This is the back of a scurrying toy beetle, the piece that children see first and pick it up by. It should read as green wing cases, with the gold body glowing through. All 23 g of toy may hang from it, and it will be dropped indoors.

Measure from the crown gear's axis, x forward, y left, z from the floor, in millimetres. It sits on a domed frame whose top is at z 25.9 at x -14, 27.7 at x 1 and 24.6 at x 23, falling 4 to 6 at 18 to the side. The frame is ABS, painted gold, and the paint leaves its three round sockets bare, which are 1.95 across with floors at z 20.8, at (25.1, 0) and (-20.7, ±6.15). They widen to 2.9 above z 22.5 at the front one and 22.8 at the rear ones.

Moving knees pass outside y ±18. Upside down, leg spikes at z 38 and 41 must touch first. Yearly need: 300,000.

Tinted polycarbonate lets the gold show through and stands up to being dropped. Injection moulding gives the curved back in one piece.

The wall is 1.15 mm measured upright, thicker at the neck shield, and follows the frame's dome with a 0.25 mm gap, so the shell rests only on its three pegs. Each peg is 1.8 mm across, with a shoulder that sets the height. Cemented in the sockets, the pegs offer about π × 1.8 × 5.4 = 30.5 mm² of bond, ample for a toy that weighs 0.23 N.

The crown stays below 30 mm, well under the spikes, and the sides reach about 17 mm from the centre line, inside the knees.

The beetle's look is modelled into the surface: a neck shield raised 0.2 mm with a light ridge, and grooves 0.2 mm deep for the wing seam, the small triangle and the margins, which are about 0.46 mm deep where they cross the raised shield. That needs no second part or printing.

The part in build123d (millimetres):

```python
"""Shell."""

import math
from build123d import *

SIDES = {"right": -1, "left": 1}
LEDGE_Z = 22.5
SCREWS_AT = [(25.1, 0), (-20.7, 6.15), (-20.7, -6.15)]
PEG_D, PEG_Z, PEG_SHOULDER_D = 1.8, 20.8, 2.8
PEG_SHOULDERS = [LEDGE_Z, 22.8, 22.8]  # the shell stands on three pegs
OVER_BACK = 28  # higher than the back is at any peg
BACK = [(-31, 21.6, 5.2), (-14, 27.3, 5.6), (1, 29.1, 5.7), (14, 28.5, 5.1), (23, 26.0, 4.1), (35, 19.4, 3.5)]
BACK_GAUGE, BACK_HALF = 18, 21
SHELL_WALL = 1.15  # measured upright
SHELL_SIDE = [(20.0, 14.7), (14.9, 16.2), (8.3, 16.9), (0, 16.4), (-8.3, 14.8), (-18.3, 10.7), (-25.5, 6.2)]
SHELL_TAIL = [(-25.5, 4.4), (-22.3, 2.1), (-21.0, 0)]
SHELL_TAIL_TIP = (-26.1, 5.3)
SHELL_HEAD = [(29.2, 0), (28.6, 2.2), (30.0, 3.3), (28.0, 8.6), (25.2, 14.3), (23.8, 14.6), (23.0, 9.7)]
SHELL_NOTCH = [(21.9, 8.8), (21.0, 9.7), (20.8, 13.6)]
SEAM = [(10.3, 0), (8.3, 17.5)]  # behind the neck shield
SCUTELLUM = [(4.0, 0), (6.6, 2.9), (10.1, 4.8)]
MARGIN = [(20.2, 12.9), (0.5, 14.0), (-20.5, 5.4)]  # a groove inside each side
SEAM_WIDTH, SEAM_DEPTH = 0.7, 0.2
SHIELD_FRONT = [(24.0, 0), (21.9, 9.4)]
SHIELD_RISE, SHIELD_RIDGE = 0.2, 0.5
DOWN = (Align.CENTER, Align.CENTER, Align.MAX)


def post(d, start, end):
    """A round post that is d across at its end and widens toward its start."""
    height = abs(end - start)
    plane = Plane((0, 0, start), z_dir=(0, 0, end - start))
    return Solid.make_cone(d / 2 + height * math.tan(math.radians(0.6)), d / 2, height, plane)


def back(sink=0.0, ridge=0.0):
    """All that lies under the beetle's back, lowered by sink; ridge creases it along the middle."""
    wires = []
    for x, top, fall in BACK:
        z, drop = top - sink, fall * (BACK_HALF / BACK_GAUGE) ** 2
        left, right = (x, BACK_HALF, z - drop), (x, -BACK_HALF, z - drop)
        if ridge:
            arch = [Edge.make_bezier(end, (x, end[1] / 2, z), (x, 0, z + ridge)) for end in (left, right)]
        else:
            arch = [Edge.make_bezier(left, (x, 0, z + drop), right)]
        wires.append(Wire([*arch, *Wire.make_polygon([right, (x, -BACK_HALF, 0), (x, BACK_HALF, 0), left], close=False).edges()]))
    return Solid.make_loft(wires)


with BuildSketch() as outline:
    with BuildLine():
        Polyline(*SHELL_HEAD)
        ThreePointArc(SHELL_HEAD[-1], *SHELL_NOTCH[:2])
        Polyline(*SHELL_NOTCH[1:], SHELL_SIDE[0])
        Spline(*SHELL_SIDE)
        ThreePointArc(SHELL_SIDE[-1], SHELL_TAIL_TIP, SHELL_TAIL[0])
        ThreePointArc(*SHELL_TAIL)
        mirror(about=Plane.XZ)
    make_face()
    corners = [SHELL_HEAD[k] for k in (1, 2, 4, 5)] + [SHELL_NOTCH[2], SHELL_SIDE[0]]
    fillet([v for v in outline.vertices() if any(math.dist((v.X, abs(v.Y)), c) < 0.01 for c in corners)], 0.5)
(seam_x, _), (seam_end, seam_y) = SEAM
(front_x, _), (front_end, front_y) = SHIELD_FRONT
with BuildSketch() as shield:
    with BuildLine():
        ThreePointArc((seam_end, -seam_y), (seam_x, 0), (seam_end, seam_y))
        ThreePointArc((front_end, -front_y), (front_x, 0), (front_end, front_y))
        for side in SIDES.values():
            Polyline((seam_end, side * seam_y), (front_end, side * seam_y), (front_end, side * front_y))
    make_face()
with BuildSketch() as seams:
    SlotArc(Edge.make_three_point_arc((seam_end, -seam_y), (seam_x, 0), (seam_end, seam_y)), SEAM_WIDTH)
    for side in SIDES.values():
        for groove in (SCUTELLUM, MARGIN):
            SlotArc(Edge.make_three_point_arc(*[(x, side * y) for x, y in groove]), SEAM_WIDTH - 0.1)
    with Locations((SCUTELLUM[0][0], 0)):
        Rectangle(30, SEAM_WIDTH, align=(Align.MAX, Align.CENTER))
tall = (0, 0, 35)
under = back(SHELL_WALL)
with BuildPart() as shell:
    add(back())
    add(back(-SHIELD_RISE, SHIELD_RIDGE) & Solid.extrude(shield.face().moved(Pos(0, 0, 15)), tall))
    add(Solid.extrude(seams.face().moved(Pos(0, 0, 18)), tall) - back(SEAM_DEPTH), mode=Mode.SUBTRACT)
    add(Solid.extrude(outline.face().moved(Pos(0, 0, 15)), tall), mode=Mode.INTERSECT)
    add(under, mode=Mode.SUBTRACT)
    for at, shoulder in zip(SCREWS_AT, PEG_SHOULDERS):
        add(Pos(at) * post(PEG_SHOULDER_D - 0.1, OVER_BACK, shoulder) & back(SHELL_WALL / 2))
        with Locations((*at, shoulder)):
            Cylinder(PEG_D / 2, shoulder - PEG_Z - 0.1, align=DOWN)
    chamfer(shell.faces().sort_by(Axis.Z)[:3].edges(), 0.2)

result = shell.part
```
